Two flat aluminium sheets, each 2 mm thick, form the top and bottom of a multicopter's centre frame. Between the arm clamps they are unsupported, and the upper one carries up to 1.5 kN in its plane. Four posts keep it from bowing.

Requirements:
- hold the facing sides of the sheets 44 mm apart;
- fix to each sheet at one 4.5 mm hole, with an M4 x 10 button-head screw from outside;
- take 50 N, pushing or pulling;
- let either sheet be removed while the post stays on the other;
- stand damp air and traces of pesticide;
- 800 pieces a year.

The job is a fixed distance with a thread at each end, so I turn it from 6061-T6 round bar: both ends can be faced square to one axis, and length is the only size that matters.

It is 44 mm long and 8 mm across. Round a 4 mm thread that leaves a 2 mm wall. At the end face, 7 mm across inside its chamfer, the ring has 26 mm², so 50 N is 2 MPa.

The screw is 10 mm long and passes 2 mm of sheet, so 8 mm enters. I tap 10 mm deep, and it can't bottom before its head is tight. The core holes run 12 mm in from each end and leave 20 mm of solid bar between them. Separate threads let either sheet come off alone. A 0.5 mm chamfer takes the burr off both ends, so they sit flat.

The part in build123d (millimetres):

```python
"""Plate spacer."""

from collections import namedtuple
from build123d import *

CLAMP_H = 22
SPACER_D = 8
PITCH = {3: 0.5, 4: 0.7, 5: 0.8, 6: 1, 8: 1.25}
Z = (0, 0, 1)
DOWN = (0, 0, -1)
ON = (Align.CENTER, Align.CENTER, Align.MIN)
CUT = Mode.SUBTRACT
Bore = namedtuple("Bore", "at along d depth kind", defaults=["drill"])


def rod(at, along, d, length, mode=Mode.ADD):
    with Locations(Plane(at, z_dir=along)):
        Cylinder(d / 2, length, align=ON, mode=mode)


def drill(holes):
    for h in holes:
        rod(h.at, h.along, h.d, h.depth, CUT)
        if h.kind == "tap":
            rod(h.at, h.along, h.d - PITCH[h.d], h.depth + 3 * PITCH[h.d], CUT)


def half_section(points, axis=Axis.Z):
    """The face to revolve: points are (place along the axis, diameter)."""
    return Face(Wire.make_polygon([(d / 2, 0, s) if axis == Axis.Z else (s, d / 2, 0) if axis == Axis.X else (d / 2, s, 0) for s, d in points]))


SPACER_OUTLINE = [(0, SPACER_D - 1), (0.5, SPACER_D), (2 * CLAMP_H - 0.5, SPACER_D), (2 * CLAMP_H, SPACER_D - 1)]
SPACER_HOLES = [Bore((0, 0, 0), Z, 4, 10, "tap"), Bore((0, 0, 2 * CLAMP_H), DOWN, 4, 10, "tap")]

with BuildPart() as spacer:
    revolve(half_section([(0, 0), *SPACER_OUTLINE, (2 * CLAMP_H, 0)]), Axis.Z)
    drill(SPACER_HOLES)

result = spacer.part
```
